Three fingers pull this handle to close household pinking shears, so it needs a smooth opening of at least 55 × 18 mm and must bear 100 N anywhere along its +Y bar, up to 115 mm from the pivot. From the pivot axis, handle toward +X, a finished steel blade enters it 28.5 mm out, 11° from +X toward −Y; the plate lies between z = −5 and −2.5, has a 4 mm hole at (41, 0) and a flange up to z = 0.8 on its −Y edge, and sends a horn to x = 77 at y = 13 to 16. At the end of each stroke a spur on the thumb handle strikes the rim near (94, 25). Hands may be damp, and the yearly need is 100,000.

ABS moulded round the blade needs no screws or second half, and it leaves no joint in the grip. The +Y bar encloses the steel horn, so the pull passes into metal close to the fingers. Plastic through the 4 mm hole locks the handle endways.

The opening is 66 × 22 mm and curves with the row of fingers. On the side toward which the flange stands, the pulled bar has a wide bevel that spreads the load on the skin.

The shank is 8.8 mm thick, which leaves 1.5 mm over the plate and over the flange. It rises to about 12 mm at the loop. The loop's bars are slanting bands about 6 mm thick, so they can be solid and still cool in reasonable time.

The parting is flat at z = 0 outside and steps to z = −4.5 at the opening's lip, with 2° of draft.

The part in CadQuery (millimetres):

```python
"""Finger handle."""

from math import exp, radians, tan
import cadquery as cq

SHEET = 2.5
BEND_R = 2.5  # inside; so tight that the flange is annealed between two blows
PLATE_GAP = 5  # between the two plates
INNER_Z = -PLATE_GAP / 2
OUTER_Z = INNER_Z - SHEET
TIP_X = -103
CORNER_R = 1.5
HALF_WIDTH = 10.8  # pivot to flange, and pivot to back
FINGER_SHANK = [(14.5, HALF_WIDTH), (30.5, 2)]
FINGER_TANG = [(63, 15.8), (77, 16.3), (77, 13.1), (63, 12), (53, 6), (51, -5), (59, -16)]  # a horn runs on into the bar that the fingers pull
KEY_D = 4  # the plastic runs through this hole in each tang
FINGER_KEY = (41, 0)
RIM = [(TIP_X - 1, 2.3), (45, 0.6), (58, -2), (80, -2)]  # x, z of the flange's rim
FINGER_OUTLINE = [(17, -5, 2, 2), (21, -12, 2, 2), (30, -13, 2, 2), (42, -13, 2, 2), (54, -15.5, 3, 3), (67, -18, 2.5, 4), (81, -18, 2.5, 5),
                  (97.5, -14, 2.5, 6.5), (115, -5, 2.5, 8.5), (127, 7, 2.5, 11), (131, 17.5, 2.5, 12), (127.5, 25.5, 2.5, 11), (119, 28.5, 2.5, 7),
                  (100, 26, 2.5, 8), (80, 22, 2.5, 8.5), (65, 19, 2.5, 3), (54, 15.5, 3, 2.5), (40, 9.5, 2, 2), (30, 5.5, 2, 2), (21, 1.5, 2, 2)]
FINGER_HOLE = [(90, -9, 4.5, 2.5, 4.5, -7.5), (104.5, -2, 6.5, 2.5, 4, -7.5), (114, 6.5, 9.5, 2.5, 4, -7), (117, 14.5, 12, 2.5, 3.5, -7),
               (115, 19.5, 12, 2.5, 3.5, -7), (110.5, 20.5, 8, 2.5, 4, -7.5), (101.5, 16.5, 8, 2.5, 3.5, -7.5), (86, 12, 8, 2.5, 3.5, -7.5),
               (74, 10.5, 7.5, 2.5, 3.5, -7.5), (64, 10, 4, 2.5, 4, -7.5), (57.5, 7, 3, 2.5, 3.5, -6.5), (54, -1.5, 3, 2.5, 4, -6.5),
               (56, -7.5, 3.5, 2.5, 3.5, -6.5), (63, -11, 3.5, 2.5, 4.5, -7.5), (74, -11.5, 4, 2.5, 4.5, -7.5)]
FINGER_LIP = -4.5  # where the hole is narrowest, and the mould parts
FINGER_FRONT = (28.5, -11)
FRONT_CHAMFER = 1.2
BACK_HIGH = 6.5  # on the plate's side of the parting
SHANK_HIGH = 2.3  # on the flange's side
BLEND = 6  # length over which the shank rises into the loop
CROWN_R = 1.6  # over this a wide bevel or flank rounds off at each end
DRAFT = 2
STATIONS = 64  # sections round a loop


def plan(shank, tang):
    """The tang seen along the pivot; on the flange's side it is drawn wide."""
    corners = [(0, HALF_WIDTH), *shank, *tang, (0, tang[-1][1])]
    return cq.Sketch().polygon([*corners, corners[0]]).vertices().fillet(CORNER_R)


def blade_tang(outline, key, rim=RIM):
    """The blade from the pivot back: plate and flange, as far as the handle holds them."""
    top = -INNER_Z
    outer = -HALF_WIDTH
    inner = outer + SHEET
    bend = inner + BEND_R
    wide = outer + 3 * HALF_WIDTH
    sheet = (
        cq.Workplane("YZ")  # plate and flange
        .moveTo(wide, OUTER_Z)
        .lineTo(wide, INNER_Z)
        .lineTo(bend, INNER_Z)
        .tangentArcPoint((inner, INNER_Z + BEND_R), relative=False)
        .lineTo(inner, top)
        .lineTo(outer, top)
        .lineTo(outer, OUTER_Z + BEND_R + SHEET)
        .tangentArcPoint((bend, OUTER_Z), relative=False)
        .close()
        .extrude(80)
    )
    shape = (
        cq.Workplane("XY")
        .placeSketch(outline)
        .extrude(2 * PLATE_GAP, both=True)
    )
    above_rim = (
        cq.Workplane("XZ")  # the flange's rim
        .polyline([*rim, (rim[-1][0], 2 * top), (rim[0][0], 2 * top)])
        .close()
        .extrude(3 * HALF_WIDTH, both=True)
    )
    key_hole = (
        cq.Workplane("XY")
        .moveTo(*key)
        .circle(KEY_D / 2)
        .extrude(2 * PLATE_GAP, both=True)
    )
    return sheet.intersect(shape).cut(above_rim).cut(key_hole)


def closed_curve(rows):
    points = [cq.Vector(*row[:2]) for row in rows]
    return cq.Edge.makeSpline([*points, points[0]], 2 * [(points[1] - points[-1]).normalized()], scale=False)


def closest_point(curve, point):
    """The point of a closed curve that is nearest to a given one."""

    def gap(share):
        return (curve.positionAt(share % 1) - point).Length

    step = 0.01
    share = min((k * step for k in range(100)), key=gap)
    while step > 1e-9:
        step /= 2
        share = min((share - step, share, share + step), key=gap)
    return curve.positionAt(share % 1)


def sizes_at(rows, point, reach):
    """The rows' sizes at a point, blended from the rows within about reach of it."""
    weights = [exp(-((cq.Vector(*row[:2]) - point).Length / reach) ** 2) for row in rows]
    return [sum(size * weight for size, weight in zip(column, weights)) / sum(weights) for column in list(zip(*rows))[2:]]


def cross_sections(outline, hole, lip_z, side):
    """At each station: the hole's lip, the crown of the rim, its shoulder and the outer edge in plan, and the heights of lip and crown."""
    rim, eye = closed_curve(outline), closed_curve(hole)
    for k in range(STATIONS):
        edge = rim.positionAt(k / STATIONS)
        flanks = sizes_at(outline, edge, 10)
        inside = edge + cq.Vector(0, 0, 1).cross(rim.tangentAt(k / STATIONS)) * min(flanks)
        lip = closest_point(eye, inside)
        shoulder = inside + (lip - inside).normalized() * min(flanks[side] - min(flanks), (lip - inside).Length - 1.5 * CROWN_R)
        bevel, crown_z = sizes_at(hole, lip, 6)[side::2]
        crown = lip + (shoulder - lip) * min(bevel / (shoulder - lip).Length, 0.9)
        yield lip, crown, shoulder, edge, lip_z, crown_z


def slope(foot, head, foot_z, head_z, t):
    """Place and height on a curve that leaves the parting with draft and ends level: round if narrow, straighter if wide."""
    wide, high = (head - foot).Length, head_z - foot_z
    level, upright = min(0.55, CROWN_R / wide), min(0.55, CROWN_R / min(wide, abs(high)))
    early, late = 3 * t * (1 - t) ** 2 * upright, 3 * t**2 * (1 - t)
    along = early * abs(high) / wide * tan(radians(DRAFT)) + late * (1 - level) + t**3
    return foot + (head - foot) * along, foot_z + high * (early + late + t**3)


def ease(share):
    return 1 if share > 1 else share**2 * (3 - 2 * share)


def contour(sections, band, t, shank_z):
    """A line round the loop, the share t of the way up its bevel, across its top or up its flank."""
    points = []
    for lip, crown, shoulder, edge, lip_z, crown_z in sections:
        top = (shoulder - crown).Length
        drop = (shank_z - crown_z) * ease(top / BLEND)
        if band == "bevel":
            point, z = slope(lip, crown, lip_z, crown_z, t)
        elif band == "top":
            point, z = crown + (shoulder - crown) * t**2, crown_z + drop * ease(t**2 * max(1, top / BLEND))
        else:
            point, z = slope(edge, shoulder, 0, crown_z + drop, t)
        points.append(point + cq.Vector(0, 0, z))
    halves = range(-STATIONS // 2, 1), range(STATIONS // 2 + 1)
    return cq.Wire.assembleEdges(
        [cq.Edge.makeSpline([points[k] for k in half], parameters=[float(k) for k in half]) for half in halves]
    )


def loop_body(outline, hole, lip_z):
    """Loop and shank: on each side of the parting, three lofts from the hole to the outline."""
    skin = []
    for side, shank_z in enumerate((SHANK_HIGH, -BACK_HIGH)):
        sections = list(cross_sections(outline, hole, lip_z, side))
        for band, steps in (("bevel", 8), ("top", 16), ("flank", 8)):
            loft = cq.Solid.makeLoft([contour(sections, band, k / steps, shank_z) for k in range(steps + 1)])
            skin += [face for face in loft.Faces() if face.geomType() == "BSPLINE"]
    return cq.Solid.makeSolid(cq.Shell.makeShell(skin)).fix()


def grip(outline, hole, lip_z, front):
    """A handle as its mould shapes it, with the tang's room filled."""
    (reach, direction), lean = front, tan(radians(DRAFT))
    up, down = SHANK_HIGH - FRONT_CHAMFER, FRONT_CHAMFER - BACK_HIGH
    ahead = (
        cq.Workplane("XZ")  # the front face, square where the mould shuts on the plate
        .polyline([(0, down - 3), (reach + 4, down - 3), (reach + (INNER_Z - down) * lean, down), (reach, INNER_Z), (reach, 0),
                   (reach + up * lean, up), (reach + 4, up + 3), (0, up + 3)])
        .close()
        .extrude(30, both=True)
        .rotate((0, 0, 0), (0, 0, 1), direction)
    )
    return cq.Workplane(obj=loop_body(outline, hole, lip_z)).cut(ahead)


def finger_grip():
    return grip(FINGER_OUTLINE, FINGER_HOLE, FINGER_LIP, FINGER_FRONT)


result = finger_grip().cut(blade_tang(plan(FINGER_SHANK, FINGER_TANG), FINGER_KEY))
```
